Beside each front wheel of a floor cart, a circuit board reads a turning magnet ring. Design the cup that holds and protects it; one shape should serve both sides.

Zero is the wheel bracket's outer face, on the axle's axis. The axle's 16 mm collar stands in the middle and ends at 6; from there outward turns the hub, 36 across. The magnet ring, 66 outside, begins at 19, and the wheel's back is at 26. The board is 40 x 24 x 1.6; its inner face lies at 15.2 and its middle 44 from the axis, 45 degrees from straight down: forward on the right wheel, rearward on the left. Its two screws are 17 apart, 4 nearer the axis than its middle.

The bracket has M4 threads 30 from the axis, square to the board's direction on both sides, and a 12 mm cable hole 24 below the axis. A 1.5 mm aluminium lid, with a 68 mm hole for the magnet and 1.5 mm foam under it, closes the cup at 21.

Nothing may hang more than 60 below the axis. Expect dust, splashes and light knocks, but no wheel load. Yearly need: 60.

The board reaches 64 from the axis, far outside the magnet, so the cup is a round of 48 radius with a neck 30 wide that runs out to 72. At 45 degrees the neck's rounded corner hangs about 59 below the axis.

Straight down lies at the same angle to the neck on both wheels. One shape therefore works left and right, with its cable hole and two 4 mm drains at the lowest points. One lid screw's boss stands 15 degrees from straight down; if it ran from floor to rim, it would dam about 0.7 ml of water, up to 6 deep. The lid screws' bosses and pads therefore hang on the wall and end at 12, so that water passes beneath them to the drains.

The floor is 2.5 and the walls are 2. Two posts hold the board at 15.2. The rim stops at 20, while four small pads rise to 21: the lid seats hard on the pads, and near them the 1.5 foam is squeezed to 1.0, however tight the screws are. Three pads round the magnet would leave out the neck: even if it ended at 70, its end would lie 48.5 beyond the line of the nearest two, and foam that presses with 0.05 N/mm² would lift the lid there by roughly 0.3, out of a squeeze of 0.5. So the fourth pad and lid screw stand on the neck's middle line, 67.5 from the axis, on a 6 mm boss that clears the board by 0.5. That takes the neck out to 72, only 4.5 beyond the pad. The designer of the lid and foam is asked to run both out to 72 as well, with a fourth hole at 67.5: 2.5 in the lid and 5.4 in the foam. Posts and pads have 1.7 pilots for thread-forming screws.

Sixty a year do not pay for a mould. Powder-printed PA12 gives posts, pads and cross drains in one piece and takes knocks.

The model, in CadQuery:

```python
"""Sensor housing. At either wheel, down lies 45 degrees from the neck toward -y."""

import math
import cadquery as cq

LEAD_HOLE_D, LEAD_HOLE_R = 12, 24
AXLE_COLLAR = 16
HOUSING_R, HOUSING_H, HOUSING_FLOOR, NECK_R, NECK_W = 48, 21, 2.5, 72, 30
HOUSING_SCREW_R = 30
LID_SCREW_R = 43
LID_SCREW_ANGLES = (60, 180, 300)
NECK_SCREW = (67.5, 0)  # the fourth lid screw holds the lid down at the neck's end
LID_BOSSES = (7, 7, 7, 6)  # the neck's is slimmer, and clears the board
LID_BOSS_FOOT = 12  # water passes beneath, to the drains
GASKET_T = 1.5
GASKET_SQUEEZE = 0.5
LID_PAD_D = 4.6
DRAIN_D, DRAIN_Z = 4, 6  # at the two lowest points of the cup
HALL_BOARD_R = 44
HALL_BOARD_Z = 15.2
HALL_SCREWS = [(-4, -8.5), (-4, 8.5)]
PILOT = {2.2: 1.7, 2.9: 2.3}  # for thread-forming screws in PA12
Z = cq.Vector(0, 0, 1)


def polar(r, angle):
    return r * math.cos(math.radians(angle)), r * math.sin(math.radians(angle))


def housing_block(height, inset=0):
    neck = cq.Workplane().box(NECK_R - inset, NECK_W - 2 * inset, height, centered=(False, True, False))
    return cq.Workplane().circle(HOUSING_R - inset).extrude(height).union(neck).edges("|Z").fillet(6 - inset)


posts = [(HALL_BOARD_R + x, y) for x, y in HALL_SCREWS]
lid_screws = [polar(LID_SCREW_R, a) for a in LID_SCREW_ANGLES] + [NECK_SCREW]
rim = HOUSING_H - GASKET_T + GASKET_SQUEEZE
down = cq.Vector(*polar(1, -45), 0)

housing = housing_block(rim).faces("<Z").edges().fillet(3)
housing = housing.cut(housing_block(HOUSING_H, 2).translate((0, 0, HOUSING_FLOOR)))
for (x, y), d in zip(lid_screws, LID_BOSSES):
    housing = housing.union(cq.Workplane(origin=(x, y, rim)).circle(d / 2).extrude(LID_BOSS_FOOT - rim))
for places, d, top, foot in ((posts, 5.5, HALL_BOARD_Z, 2), (lid_screws, LID_PAD_D, HOUSING_H, LID_BOSS_FOOT)):
    tops = cq.Workplane(origin=(0, 0, top)).pushPoints(places)
    housing = housing.union(tops.circle(d / 2).extrude(foot - top))
    housing = housing.cut(tops.circle(PILOT[2.2] / 2).extrude(-7))
for d, places in (
    (AXLE_COLLAR + 0.4, [(0, 0)]),
    (4.5, [(0, -HOUSING_SCREW_R), (0, HOUSING_SCREW_R)]),
    (LEAD_HOLE_D, [polar(LEAD_HOLE_R, -45)]),
):
    housing = housing.cut(cq.Workplane().pushPoints(places).circle(d / 2).extrude(HOUSING_H))
for at in (down * (HOUSING_R - 3), cq.Vector(NECK_R - 4, 4 - NECK_W / 2, 0)):
    drain = cq.Workplane(cq.Plane(origin=at + Z * DRAIN_Z, xDir=Z, normal=down))
    housing = housing.cut(drain.circle(DRAIN_D / 2).extrude(6))

result = housing
```
